- Drives the output wheel of a micro servo. Needed: 10,000 a year.
- Datum: the gear's upper face, under a thrust washer; depths are measured down from it.
- Runs on a fixed 1.24 mm pin and rests on another gear at depth 3.8.
- Driver: 11 teeth, module 0.2, 20 degrees, shift +0.4, 4.8 mm away, depth 0 to 1.7. A hub 4.6 mm across lies below its teeth.
- Output wheel: 33 teeth, module 0.3, shift -0.4, 6.6 mm away, depth 1.6 to 4.95, 10.26 mm across. Above it rises a shaft shoulder 5.4 mm across.
- It must go in from above, after the output wheel.
- At stall it passes on 0.12 N·m; at full speed it turns at 600 rpm. Greased.

The gear needs a 37-tooth wheel, 7.64 mm across, which overlaps the output wheel in plan. The wheel therefore lies on top and the pinion hangs down beside the output wheel. Fitted last, it passes the shaft's shoulder with 0.08 mm to spare.

The wheel is 1.4 mm wide and stays 0.2 mm above the output wheel. The pinion has 11 teeth of module 0.3, shifted +0.4 to avoid undercut and match its mate. It meshes over 2.2 mm and carries 0.12 / 0.00165 = 73 N, about 370 MPa at the root with a form factor of 0.3. Its teeth are thinned by only 0.025 modules, because play here reaches the output undivided.

Pinion and wheel are metal injection moulded together in 16MnCr5, then drilled, broached to 1.25 mm and case-hardened. The bore's chamfer is at the pinion's end, which meets the pin first.

The model, in build123d:

```python
"""Third gear, drawn upside down: z is the depth below its upper face. It goes on its pin pinion first."""

import math
from typing import NamedTuple
from build123d import *

PIN_LEAD_IN = 0.15


class Gear(NamedTuple):
    """Involute teeth; shift, addendum, thinning and the generating rack's tip radius are in modules."""

    module: float
    teeth: int
    shift: float
    addendum: float = 1
    thinning: float = 0.06
    root_fillet: float = 0.38
    pressure_angle: float = 20

    @property
    def pitch_r(self):
        return self.module * self.teeth / 2

    @property
    def tip_r(self):
        return self.pitch_r + self.module * (self.addendum + self.shift)

    @property
    def root_r(self):
        return self.pitch_r - self.module * (1.25 - self.shift)


SHIFT, TOPPED = 0.4, 0.95  # keep eleven teeth free of undercut, and leave their tips a land
FINE_WHEEL = Gear(0.2, 37, -SHIFT)
COARSE_PINION = Gear(0.3, 11, SHIFT, TOPPED, thinning=0.025)
MIDDLE_BORE_D = 1.25
GEAR_NOSE_D = 1.8
GEAR_3_L = 3.8
WHEEL_3_W = 1.4
DOWN = (Align.CENTER, Align.CENTER, Align.MAX)


def tooth_side(gear):
    """Root fillet and flank as a rack with rounded tips generates them: (radius, degrees from the tooth's middle) from the root up."""
    angle, r, tip_round = math.radians(gear.pressure_angle), gear.pitch_r, gear.root_fillet * gear.module
    half = gear.module * (math.pi / 2 + 2 * gear.shift * math.tan(angle) - gear.thinning) / 2

    def cut_by(along, height, normal):
        """A point of the rack cuts when its normal passes through the pitch point."""
        lead = height / math.tan(normal)
        return math.hypot(r + height, lead), math.degrees((along - lead) / r + math.atan2(lead, r + height))

    centre_height = gear.root_r - r + tip_round
    centre_along = half - centre_height * math.tan(angle) + tip_round / math.cos(angle)
    normals = [math.pi / 2 - share * (math.pi / 2 - angle) for share in (0, 0.75)]
    root = [cut_by(centre_along - tip_round * math.cos(n), centre_height - tip_round * math.sin(n), n) for n in normals]
    low = centre_height - tip_round * math.sin(angle)
    high = (math.sqrt(gear.tip_r**2 - (r * math.cos(angle)) ** 2) - r * math.sin(angle)) * math.sin(angle)
    heights = [low + (high - low) * (k / 4) ** 0.75 for k in range(5)]
    flank = [cut_by(half - height * math.tan(angle), height, angle) for height in heights]
    return root + flank if tip_round else flank


def gear_outline(gear):
    """Involute teeth, the first one on +x. As in the mould's wire-cut cavity, arcs join the points."""
    points = tooth_side(gear)
    step, foot, tip = 360 / gear.teeth, points[0], points[-1]
    polar = lambda r, a: (r * math.cos(math.radians(a)), r * math.sin(math.radians(a)))
    with BuildSketch() as outline:
        with BuildLine():
            for at in (k * step for k in range(gear.teeth)):
                for side in (-1, 1):
                    for k in range(0, len(points) - 1, 2):
                        ThreePointArc(*[polar(r, at + side * a) for r, a in points[k:k + 3]])
                CenterArc((0, 0), tip[0], at - tip[1], 2 * tip[1])
                CenterArc((0, 0), foot[0], at + foot[1], step - 2 * foot[1])
        make_face()
    return outline.sketch


def wheel_and_pinion(wheel, width, pinion, length, nose=0):
    """Both in one. Origin: the back of the wheel."""
    with BuildPart() as gear:
        extrude(gear_outline(wheel), width, dir=(0, 0, 1))
        extrude(gear_outline(pinion), length - nose, dir=(0, 0, 1))
        if nose:
            with Locations((0, 0, length)):
                Cylinder(GEAR_NOSE_D / 2, nose, align=DOWN)
    return gear.part


with BuildPart() as gear:
    add(wheel_and_pinion(FINE_WHEEL, WHEEL_3_W, COARSE_PINION, GEAR_3_L))
    Hole(MIDDLE_BORE_D / 2)
    with Locations((0, 0, GEAR_3_L)):
        Cone(MIDDLE_BORE_D / 2, MIDDLE_BORE_D / 2 + PIN_LEAD_IN, PIN_LEAD_IN, align=DOWN, mode=Mode.SUBTRACT)

result = gear.part
```
